Needed: 120 a year of a support that carries the top deck of an outdoor sweeping robot above its chassis. Two stand one behind the other.

- Datum: x = 0 is the robot's middle, z is height above the floor.
- Feet: centred at x = ±218 mm in a 3 mm steel plate, whose underside is at z = 440.
- Top: two flat lugs, each 30 mm wide and centred at x = ±100, rest on it with their undersides at z = 739.
- Room inside the body panels: x = ±232 at z = 590, ±214 at z = 670, ±180 at z = 740.
- Load on each support: 150 N at right angles to the x-z plane, at z = 748, when someone pushes the deck.
- The space between the legs stays open for electronics.

Straight legs from x = ±218 would run into the panels higher up, so the legs rise upright to about z = 580 and then lean in by 25°. One bent tube makes both legs and the crown, and leaves the middle open.

I use 20 × 1.5 mm steel tube. Each leg takes 75 N at 305 mm above the plate, or 22.9 N m. With a section modulus of 375 mm³ that is 61 MPa, about a quarter of yield.

All four bends have a 45 mm radius on the centreline, so one bending die does. The top bends leave the crown straight out to x = ±123. The lugs reach ±115, so they sit wholly on the straight part. The tube's feet pass through the plate to its underside and are welded there.

CAD program (OpenSCAD, mm):

```openscad
// Hoop.

$fn = 96;

DECK_Z = 745;

HOOP_VENT = 4;
TOP_Z = 440;
HOOP_D = 20;
HOOP_WALL = 1.5;
HOOP_X = 218;
HOOP_KNEE = 588;
HOOP_LEAN = 25;
HOOP_R = 45;
TAB_T = 6;
HOOP_TOP = DECK_Z - TAB_T - HOOP_D / 2;
HOOP = both([
    [HOOP_X, TOP_Z],
    [HOOP_X, HOOP_KNEE],
    [HOOP_X - (HOOP_TOP - HOOP_KNEE) * tan(HOOP_LEAN), HOOP_TOP]
]);
HEADINGS = [90, 90 + HOOP_LEAN, 180, 270 - HOOP_LEAN, 270];  // of each straight run
BEND_STEP = 2.5;  // degrees per facet along a bend
eps = 0.1;

// A symmetric outline from its +x half.
function both(half) = concat(
    half,
    [for (i = [len(half) - 1 : -1 : 0]) [-half[i][0], half[i][1]]]
);

// Stations [x, z, heading] round a bend at corner p, from heading a to heading b.
function bend(p, a, b) =
    let (
        t = HOOP_R * tan((b - a) / 2),
        c = p - t * [cos(a), sin(a)] + HOOP_R * [-sin(a), cos(a)],
        n = ceil((b - a) / BEND_STEP)
    )
    [for (i = [0 : n])
        let (h = a + (b - a) * i / n)
        [c[0] + HOOP_R * sin(h), c[1] - HOOP_R * cos(h), h]];

// A round bar along the hoop, its feet lengthened by extra.
module bar(r, extra = 0) {
    stations = concat(
        [[HOOP_X, TOP_Z - extra, 90]],
        [for (i = [1 : 4]) each bend(HOOP[i], HEADINGS[i - 1], HEADINGS[i])],
        [[-HOOP_X, TOP_Z - extra, 270]]
    );
    n = $fn;
    last = len(stations) - 1;

    polyhedron(
        points = [
            for (s = stations, i = [0 : n - 1])
                let (u = 360 * i / n)
                [s[0] + r * cos(u) * sin(s[2]),
                 r * sin(u),
                 s[1] - r * cos(u) * cos(s[2])]
        ],
        faces = concat(
            [[for (i = [0 : n - 1]) i]],
            [for (k = [0 : last - 1], i = [0 : n - 1])
                let (
                    j = (i + 1) % n,
                    a = k * n + i,
                    b = (k + 1) * n + i,
                    c = (k + 1) * n + j,
                    d = k * n + j
                )
                each [[a, b, c], [a, c, d]]],
            [[for (i = [n - 1 : -1 : 0]) last * n + i]]
        ),
        convexity = 4
    );
}

module hoop() {
    difference() {
        bar(HOOP_D / 2);
        bar(HOOP_D / 2 - HOOP_WALL, eps);
        translate([0, 0, HOOP_TOP])
            rotate([90, 0, 0])
                cylinder(d = HOOP_VENT, h = 2 * HOOP_D, center = true);
    }
}

hoop();
```
